Please design the threaded core of a screw-on polishing pad. A plastic plate, 3.5 mm thick, is moulded round its lower part, and the pad is tightened by hand to 4 N m; the core must neither turn nor pull out.

z = 0 is the plate's top face. On it lies a washer, 16.5 mm across with a 6.6 mm bore and 1 mm thick. Above that a driving spindle, with a 1/4-20 UNC thread 12 mm deep, clamps down. The clamping force must not rest on the plastic, which would creep.

In use the pad orbits at up to 8,000 rpm, pulls sideways with 350 N and is soaked in water and polish. New heads take 400 a year; spares and a second product use the same pad.

Small threaded parts like this are turned complete from bar, and free-cutting 11SMnPb30 suits that. The anchor holes are drilled in a jig, and zinc plating protects the steel.

A 17 mm collar, 1 mm high, comes up flush with the plate, so the whole washer clamps on steel. Below it a flange, 27 mm across and 1.5 thick, is buried in the plastic, with 1 mm of it underneath. Four 3 mm holes at 11 mm radius let the plastic flow through as keys. At 4 N m each carries 4 / (4 × 0.011) = 91 N, or 13 MPa of shear.

The thread reaches z = 10, 9 mm into the spindle. A relief, 4.7 mm across and 2 wide, lets it screw fully home. That neck is the weakest section: tightening pulls about 4 / (0.2 × 0.00635) = 3,150 N, or 180 MPa. About half the torque also twists it: 16 × 2 / (π × 0.0047³) gives 98 MPa of shear. Together that is √(180² + 3 × 98²) = 250 MPa, and cold-drawn 11SMnPb30 bar of this size yields at about 375 MPa.

The part in build123d (millimetres):

```python
"""Pad stud."""

from build123d import *

STUD_D = 6.35
STUD_L = 10
STUD_FLANGE_D, STUD_FLANGE_T, STUD_COLLAR_D, STUD_COLLAR_H = 27, 1.5, 17, 1  # the spindle's nose clamps on steel
STUD_RELIEF_D, STUD_RELIEF_W = 4.7, 2
STUD_KEY_D, STUD_KEY_R, STUD_KEYS = 3, 11, 4  # the plate's plastic keys through these holes


def half_section(points):
    """The face to revolve about Z. A point is radius and height, and a third number rounds that corner."""
    with BuildSketch(Plane.XZ) as section:
        with BuildLine():
            Polyline([p[:2] for p in points], close=True)
        make_face()
        for r, z, size in (p for p in points if len(p) == 3):
            fillet(section.vertices().sort_by_distance((r, z, 0))[0], size)
    return section.sketch


def stud_outside():
    flange, collar, relief, thread = STUD_FLANGE_D / 2, STUD_COLLAR_D / 2, STUD_RELIEF_D / 2, STUD_D / 2
    return [(flange, -STUD_COLLAR_H - STUD_FLANGE_T), (flange, -STUD_COLLAR_H), (collar, -STUD_COLLAR_H), (collar, 0), (relief, 0),
            (relief, STUD_RELIEF_W), (thread, STUD_RELIEF_W), (thread, STUD_L - 0.8), (thread - 0.8, STUD_L)]


with BuildPart() as stud:
    revolve(half_section([(0, -STUD_COLLAR_H - STUD_FLANGE_T), *stud_outside(), (0, STUD_L)]), Axis.Z)
    with PolarLocations(STUD_KEY_R, STUD_KEYS):
        Hole(STUD_KEY_D / 2)

result = stud.part
```
